A robot's head turns on one small servo and nods on another. This part joins the two and must hold a depth camera steady.

Datum: the centre of the turning servo's output face, which looks up.

- That output has four M3 threads on an 18 mm circle, at 45° to the axes, and an 8.5 mm cable bore.
- The nodding servo's axis runs across, 78 mm up and 23 mm forward. Its 42 mm case ends in a face 11 mm to the left, with four M2.5 threads on a 35 mm circle. A 27 mm output stands 12 mm out of that face and must turn freely.
- A neck collar is held 6 mm above the datum, by two M3 screws from above, 24 mm to the right, 8 mm fore and aft. Its bore is 71 mm about the turning axis, up to 43 mm high in front.
- Either servo peaks at 8 N m; the head weighs 1 kg.
- 50 a year, indoors.

Two faces at right angles, one flat on the turning servo and one against the nodding servo's front, make an angle piece. I mill it in one piece from 7075, since a joint in the corner would loosen the camera's aim.

Both legs are 6 mm thick. The upright is 30 mm wide above the foot and narrows to 24 mm under its head. There the turning servo's 8 N m twists it with 8,000 / (0.282 × 24 × 6²) = 33 MPa. The nodding servo bends it in its own plane with 8,000 × 6 / (6 × 24²) = 14 MPa.

The upright ends in a round head of 21 mm radius, like the servo's case, with a 28 mm hole that clears the output by 0.5 mm all round.

The foot reaches 30 mm to the right, so that it also takes the collar's two screws. Its corner lies 33.5 mm from the axis, inside the collar's bore. An 8.5 mm hole continues the cable's way.

The model, in OpenSCAD:

```openscad
// Neck bracket.
// From the yaw servo's output to the case of the pitch servo. Its origin is the pitch axis.

$fn = 96;
eps = 0.01;

NOD_Y = -23;  // neck pitch axis: y from the turning axis
NOD_Z = 1568; // neck pitch axis: z from the floor

TOP_Z = 1488;
TOP_T = 10;
SERVO_D = 42;
SERVO_PCD = 35;
SERVO_OUT = 27;
SERVO_NOSE = 12;
SERVO_OUT_PCD = 18;
SERVO_BORE = 8.5;
FOUR = [45, 135, 225, 315];
NECK_Z = TOP_Z - TOP_T + SERVO_NOSE;
NOD_X = 11;
NECK_PLATE = 6;
NECK_FOOT = -30;
COLLAR_SCREWS = [[-24, -8], [-24, 8]];

foot = NECK_Z - NOD_Z;
y = -NOD_Y;

function polar(radius, degrees) = radius * [cos(degrees), sin(degrees)];

function unit(v) = v / norm(v);

// Points of an arc about c, from start through sweep degrees.
function arc(c, radius, start, sweep, steps) =
    [for (i = [0 : steps]) c + polar(radius, start + sweep * i / steps)];

// Points of the fillet of radius r at corner p, on the way from a to b.
function fillet(a, p, b, r) =
    let (
        u = unit(a - p),
        v = unit(b - p),
        half = acos(u * v) / 2,
        c = p + unit(u + v) * r / sin(half),
        from = p + u * r / tan(half) - c,
        turn = u[1] * v[0] - u[0] * v[1] > 0 ? 1 : -1
    )
    arc(c, r, atan2(from[1], from[0]), turn * (180 - 2 * half), 24);

// Holes that go down from the current location.
module drill(d, depth) {
    translate([0, 0, -depth - eps])
        cylinder(d = d, h = depth + 2 * eps);
}

module on_circle(pcd, angles) {
    for (a = angles)
        translate(polar(pcd / 2, a))
            children();
}

// Sketch plane square to x: its axes are y and z.
module across(x) {
    translate([x, 0, 0])
        rotate([90, 0, 90])
            children();
}

module servo_seat(thick) {
    drill(SERVO_OUT + 1, thick);
    on_circle(SERVO_PCD, FOUR)
        drill(2.9, thick);
}

// An arc about the pitch axis, drawn out into a leg down to the foot.
module neck_profile() {
    start = polar(SERVO_D / 2, 25);
    end = polar(SERVO_D / 2, 245);
    polygon(concat(
        arc([0, 0], SERVO_D / 2, 25, 220, 88),
        fillet(end, [y - 15, -27], [y - 15, foot], 7),
        [[y - 15, foot], [y + 15, foot]],
        fillet([y + 15, foot], [y + 15, -42], start, 20)
    ));
}

module neck_bracket() {
    difference() {
        union() {
            across(NOD_X)
                linear_extrude(NECK_PLATE)
                    neck_profile();
            translate([NECK_FOOT, y - 15, foot])
                cube([NOD_X + NECK_PLATE - NECK_FOOT, 30, NECK_PLATE]);
        }
        across(NOD_X + NECK_PLATE)
            servo_seat(NECK_PLATE);
        translate([0, y, foot + NECK_PLATE]) {
            drill(SERVO_BORE, NECK_PLATE);
            for (p = COLLAR_SCREWS)
                translate(p)
                    drill(3, NECK_PLATE);
            on_circle(SERVO_OUT_PCD, FOUR)
                drill(3.4, NECK_PLATE);
        }
    }
}

neck_bracket();
```
